One swinging part in a centrifuge's lid lock holds a roller over the lid's hook, and turns 8.5° clockwise to free it. In mm right, up and forward from its 7 mm pivot and back plane, it carries the roller's 3 mm pin at (-2.5, 50), which the hook pulls straight away from the pivot with up to 150 N, 5.1 forward; a solenoid's 2.5 mm pin lifts it at (-21, 0), it presses a switch at (-32, -4, 4.65) when locked, a spring of 4.5 mm bore pushes up at (32, -4, 8.1), and in a power cut a key, entering a slot at height -121 and reaching -106, pushes it left from x = 29, where no fingertip may reach. It must clear 6 mm posts at (0, -17) and (0, -112.5), a switch's corner at (7, 35) and, below -29, a circuit board 5.7 forward; 3,000 a year, in damp air.

All the contacts lie round one pivot, so a single piece of 2.66 mm 304 sheet serves them, laser cut and bent, with the pivot and pin holes reamed. Stainless steel stands the damp without plating in those holes.

The hook pulls in line with the pivot but 3.8 mm in front of the sheet's middle, so the 6 mm arm bends as well as stretches: 150 x 3.8 / 7.1 + 150 / 16 ≈ 90 MPa, against some 210 MPa yield. Swung over, the arm passes the switch's corner by 0.5 mm, so it can't be much wider.

Switch and spring lie further forward than the flat sheet, so both ends of the crank are bent up to meet them. A 3 mm tongue keeps the spring in place. The solenoid's hole is a short slot, because its pin rises straight while the lever turns.

The tail starts 12 mm right of the pivot; hung straight down from the pivot it would hit the posts. It stays flat behind the board and ends 7 mm above the key's slot, within the key's reach.

The model, in OpenSCAD:

```openscad
// Lock lever. Carries the roller above its pivot, a crank whose bent ends meet the lock switch and the spring, and a tail for the key.

$fn = 96;

PRESS = 0.03;
LOCK_T = 1.9;
LOCK_TAB_Z = 14;
LEVER_T = 2.66;
LEVER_GAP = 0.5;
LEVER_CRANK = 21;
LEVER_TAIL = [[12, 0], [26, -111]];
PIVOT_D = 7;
LOCK_PIN = [-2.5, 50];
LOCK_PIN_D = 3;
LEVER_Z = LOCK_T + LEVER_GAP;
LINK_D = 2.5;
CRANK_W = 8;
CRANK_END = 32;
SPRING_Z = 10.5;
TONGUE = 3;

eps = 0.01;
end = CRANK_END + LEVER_T / 2;

// Points on an arc about c, from angle a to angle b.
function arc(c, r, a, b, n = 24) =
    [for (i = [0 : n]) let (t = a + (b - a) * i / n) c + r * [cos(t), sin(t)]];

// A slot of width d whose ends are centred on a and b.
module slot(a, b, d) {
    hull()
        for (p = [a, b])
            translate(p) circle(d = d);
}

// Half of the crank's section: an even wall, bent up at its end.
module crank_half() {
    height = LOCK_TAB_Z - LEVER_Z;
    bend = [end - 2 * LEVER_T, 2 * LEVER_T];
    polygon(concat(
        [[0, 0]],
        arc(bend, 2 * LEVER_T, -90, 0),
        [[end, height], [end - LEVER_T, height]],
        arc(bend, LEVER_T, 0, -90),
        [[0, LEVER_T]]
    ));
}

module crank() {
    rotate([90, 0, 0])
        linear_extrude(CRANK_W, center = true) {
            crank_half();
            mirror([1, 0]) crank_half();
        }
}

module plate() {
    linear_extrude(LEVER_T) {
        for (line = [[[0, 0], LOCK_PIN], LEVER_TAIL])
            slot(line[0], line[1], 6);
        circle(PIVOT_D / 2 + 4);
        translate(LOCK_PIN) circle(5);
    }
}

module holes() {
    translate([0, 0, -eps])
        linear_extrude(LEVER_T + 2 * eps) {
            circle(d = PIVOT_D + 0.1);
            translate(LOCK_PIN) circle(d = LOCK_PIN_D - PRESS);
            translate([-LEVER_CRANK, 0])
                slot([-0.3, 0], [0.3, 0], LINK_D + 0.2);
        }
}

difference() {
    union() {
        crank();
        translate([CRANK_END, -CRANK_W / 2, SPRING_Z - LEVER_Z])  // the spring's tongue
            cube([LEVER_T, 2 * TONGUE, TONGUE], center = true);
        plate();
    }
    holes();
}
```
